Where a 40 mm tilting shaft leaves the hull of an underwater vehicle, its outer bush needs a support that reaches out from the gearbox. All distances are from the gearbox's middle along the shaft: a titanium flange with a 49.2 mm bore lies at 72 to 82 mm, the bores of the hull and, at the stern, of a fixed fin are also 49.2 mm, and a plane turns with the shaft from 352 mm outward. The polymer bush is 44.08 mm outside and starts at 318 mm, has a barb of 44.6 mm that ends at 321 mm, and a 2 mm rim that must stay clear of the plane; thrust and water load it with up to 500 N sideways, in sea water and uncoated, and eight supports are wanted a year.

A tube round the shaft reaches the bush in the least room. Titanium grade 2 needs no coating and welds to the flange. The tube is faced, bored and grooved on a lathe.

It is 49 mm outside, which slides through the 49.2 mm bores, and 43 mm inside, which clears the shaft by 1.5 mm. It runs from 72 to 348 mm, so that the bush's rim ends at 350 mm, 2 mm short of the plane.

As a cantilever from the flange it bends with 500 N × 251 mm = 126 N m. Over 4,700 mm³ that is 27 MPa, and the bush moves by about 0.2 mm, less where the hull's bore steadies the tube.

The last 32 mm are bored to 44 mm for a press fit. A groove of 44.8 mm catches the barb, so the bush stays in when cold water shrinks it.

CAD program (build123d, mm):

```python
"""Outrigger. Carries the outer bush of the cross shaft, and at the stern the stabiliser."""

from build123d import *

OUTRIGGER_D = 49
OUTRIGGER_END = 348
BOX_Y = 40
COVER_T = 8
PILLAR_L = 24
BUSH_D = 44
BUSH_L = 30
BARB = 0.3
BARB_Z = 321


def turn(*corners, mode=Mode.ADD):
    """Revolves a profile of (diameter, z) corners about Z."""
    revolve(Face(Wire.make_polygon([(d / 2, 0, z) for d, z in corners])), Axis.Z, mode=mode)


OUTRIGGER_FOOT = BOX_Y + COVER_T + PILLAR_L
BUSH_GROOVE = BUSH_D + 2 * BARB + 0.2, BARB_Z - 3, BARB_Z + 0.3  # diameter, from, to

with BuildPart() as tube:
    turn((BUSH_D - 1, OUTRIGGER_FOOT), (OUTRIGGER_D, OUTRIGGER_FOOT), (OUTRIGGER_D, OUTRIGGER_END), (BUSH_D + 1, OUTRIGGER_END), (BUSH_D, OUTRIGGER_END - 1),
         (BUSH_D, BUSH_GROOVE[2]), (BUSH_GROOVE[0], BUSH_GROOVE[2]), BUSH_GROOVE[:2], (BUSH_D, BUSH_GROOVE[1]),
         (BUSH_D, OUTRIGGER_END - BUSH_L - 2), (BUSH_D - 1, OUTRIGGER_END - BUSH_L - 3))

result = tube.part
```
